Each end of a hand-cranked fruit crusher needs a support for its two roller shafts; the same part must serve both ends, so 4,000 a year. It stands on a 30 mm wide steel tube with 7 mm holes at the middle and 65 mm either side. From the tube's top, the shafts are 23 mm up and 36 mm either side of the middle, with 19.95 mm journals turning at about 40 a minute. On the inner side, 30 mm roller necks reach 10 mm past the tube's edge, followed by 28 mm thrust washers. A jam can force the two shafts apart with 5 kN, and their spacing sets the crushing gap. The housing is 0.5 mm beyond the tube's inner edge and gears are 3 mm beyond the outer one; a cover leaves 62 mm of height and 160 mm of length. Juice and wash water reach it.

The spacing must hold under 5 kN, so one piece carries both shafts and the force closes inside it. I mould it in acetal, which runs on steel in the wet, and ream both bores to 20.25 mm, 72 mm apart. They are 18 mm long: 5,000 / (18 x 19.95) = 14 MPa.

On the inner side each bore opens into a 32 mm well, 12 mm deep, that takes the roller's neck. Its wall has 3 degrees of draft, so it drains away from the bearing. A 5 mm hole from the top brings oil.

The foot, 148 x 15 mm, may come near yield and must be tested. Plastic would creep under screw preload, so the three holes are 9.9 mm seats for 10 mm steel sleeves, with 14 mm pockets above for the heads.

The block is cored from below and from the outer side, mostly to 2.5 mm walls; only the wells face the fruit.

CAD program (CadQuery, mm):

```python
"""Bearing block."""

from math import radians, tan
import cadquery as cq

DRAFT, CORE_R = 0.6, 1
TUBE_H = 20
MODULE = 4
TEETH = 18
SHAFT_Y, SHAFT_Z = MODULE * TEETH / 2, 43
BLOCK_L, BLOCK_W, FOOT_H, BOSS_R = 148, 30, 15, 19
AXIS_H, BLOCK_BORE = SHAFT_Z - TUBE_H, 20.25  # reamed
BEARINGS = [(-SHAFT_Y, AXIS_H), (SHAFT_Y, AXIS_H)]
WELL_D, WELL_L, WELL_DRAFT = 32, 12, 3  # takes the roller's neck, and drains away from the bearing
BLOCK_BOLT_Y, HEAD_POCKET = 65, 14
BLOCK_BOLTS = [-BLOCK_BOLT_Y, 0, BLOCK_BOLT_Y]
PAD_L, PAD_H, PAD_R = 27, 42.5, 2.5
OILER_D, OILER_X, OILER_H, OIL_HOLE = 14, -2, 46, 5  # the hole, for food-grade oil
BLOCK_WALL = 2.5  # cored from below and from outside, away from the fruit
SLEEVE_D = 10
SLEEVE_L = 11
SLEEVE_HOLE = 9.9
SEAT_H = SLEEVE_L + 0.2  # the screw squeezes the foot before it meets the sleeve


def level(height):
    return cq.Plane.named("XY", (0, 0, height))


def across(x):
    return cq.Plane.named("YZ", (x, 0, 0))


def cores(plane, sketch, depth):
    """What a mould's cores take out: drafted, and rounded everywhere but at the mouth."""
    pockets = cq.Workplane("XY").placeSketch(sketch).extrude(depth, taper=DRAFT).solids().vals()
    rounded = [core.fillet(CORE_R, [e for e in core.Edges() if e.Center().z > 1]) for core in pockets]
    return cq.Workplane("XY").newObject([core.moved(plane.location) for core in rounded])


def block_outline(inset=0, flank=89):
    """Foot, bosses and pad seen along the shafts."""
    boss, foot_h, pad_h = BOSS_R - inset, FOOT_H - inset, PAD_H - inset
    return (
        cq.Sketch()
        .push([(0, foot_h / 2)])
        .trapezoid(BLOCK_L - 2 * inset, foot_h, flank)
        .push([(y, AXIS_H / 2) for y, _ in BEARINGS])
        .trapezoid(2 * (boss + AXIS_H / tan(radians(flank))), AXIS_H, flank)
        .push(BEARINGS)
        .circle(boss)
        .push([(SHAFT_Y, pad_h / 2)])
        .trapezoid(PAD_L - 2 * inset, pad_h, flank)
        .reset()
        .clean()
    )


def pins(plane, places, diameter, length, draft=DRAFT):
    """Round cores that widen away from the plane."""
    end = diameter / 2 + abs(length) * tan(radians(draft))
    pin = (
        cq.Workplane("XZ")
        .polyline([(0, 0), (diameter / 2, 0), (end, length), (0, length)])
        .close()
        .revolve(360, (0, 0, 0), (0, 1, 0))
        .val()
    )
    return cq.Workplane(plane).pushPoints(places).eachpoint(lambda loc: pin.moved(loc), True)


def block_cores(stock, draft):
    """The wells, which open toward +x and hollow the pad, and the bearings behind them."""
    floor = across(BLOCK_W / 2 - WELL_L)
    width, height = PAD_L - 2 * BLOCK_WALL - 1, PAD_H - AXIS_H - BLOCK_WALL
    spread = WELL_L * tan(radians(DRAFT))
    centre = (SHAFT_Y, AXIS_H + height / 2)
    bottom = cq.Sketch().rect(width, height).vertices().fillet(CORE_R).reset()
    mouth = cq.Sketch().rect(width + 2 * spread, height + 2 * spread).vertices().fillet(CORE_R + spread).reset()
    wells = (
        cq.Workplane(floor)
        .placeSketch(
            bottom.moved(cq.Location(cq.Vector(*centre, 0))),
            mouth.moved(cq.Location(cq.Vector(*centre, WELL_L))),
        )
        .loft()
        .union(pins(floor, BEARINGS, WELL_D, WELL_L, WELL_DRAFT))
    )
    return wells, pins(floor, BEARINGS, BLOCK_BORE - stock, WELL_L - BLOCK_W, draft)


stock = 0
draft = 0

feet, oilers = [(0, y) for y in BLOCK_BOLTS], [(OILER_X, y) for y, _ in BEARINGS]
outside, axis_level = across(-BLOCK_W / 2), level(AXIS_H)
foot_pockets = (
    cq.Sketch()
    .rect(BLOCK_W - 2 * BLOCK_WALL, BLOCK_L - 2 * BLOCK_WALL)
    .rect(BLOCK_WALL, BLOCK_L, mode="s")
    .push([(0, y) for y, _ in BEARINGS])
    .rect(BLOCK_W, BLOCK_WALL, mode="s")
    .push(feet)
    .circle(SLEEVE_D / 2 + BLOCK_WALL, mode="s")
    .reset()
    .clean()
)
boss_pockets = (
    block_outline(BLOCK_WALL, flank=90)
    .rect(BLOCK_L, 2 * FOOT_H, mode="s")
    .push(BEARINGS)
    .circle(BLOCK_BORE / 2 + BLOCK_WALL, mode="s")
    .rect(BLOCK_WALL, 2 * PAD_H, mode="s")
    .rect(2 * BOSS_R, BLOCK_WALL, mode="s")
    .reset()
    .clean()
)

block = cq.Workplane(outside).placeSketch(block_outline()).extrude(BLOCK_W)
for height, radius in ((FOOT_H, 1.5), (PAD_H, PAD_R)):
    block = block.edges("|X").filter(lambda e: abs(e.Center().z - height) < 0.05).fillet(radius)
block = block.cut(cores(level(0), foot_pockets, FOOT_H - BLOCK_WALL))
block = block.cut(cores(outside, boss_pockets, BLOCK_W - WELL_L - BLOCK_WALL))

# Walls round the bearings, wells, screw heads and oil holes
block = (
    block.union(pins(outside, BEARINGS, BLOCK_BORE + 2 * BLOCK_WALL, BLOCK_W, 0))
    .union(pins(across(BLOCK_W / 2), BEARINGS, WELL_D + 2 * BLOCK_WALL, -WELL_L - BLOCK_WALL, 0))
    .union(pins(level(SEAT_H - BLOCK_WALL), feet, HEAD_POCKET + 3, FOOT_H - SEAT_H + 1))
    .union(
        cq.Workplane(axis_level)
        .pushPoints([(0, y) for y, _ in BEARINGS])
        .slot2D(-2 * OILER_X + OIL_HOLE + 4, OIL_HOLE + 4)
        .extrude(BOSS_R - 1)
    )
    .union(pins(level(OILER_H), oilers, OILER_D, AXIS_H + BOSS_R - BLOCK_WALL - OILER_H))
)
for hole in (
    pins(axis_level, oilers, OIL_HOLE, OILER_H),
    pins(level(0), feet, SLEEVE_HOLE - stock, SEAT_H, draft),
    pins(level(SEAT_H), feet, HEAD_POCKET, FOOT_H),
    *block_cores(stock, draft),
):
    block = block.cut(hole)

result = block
```
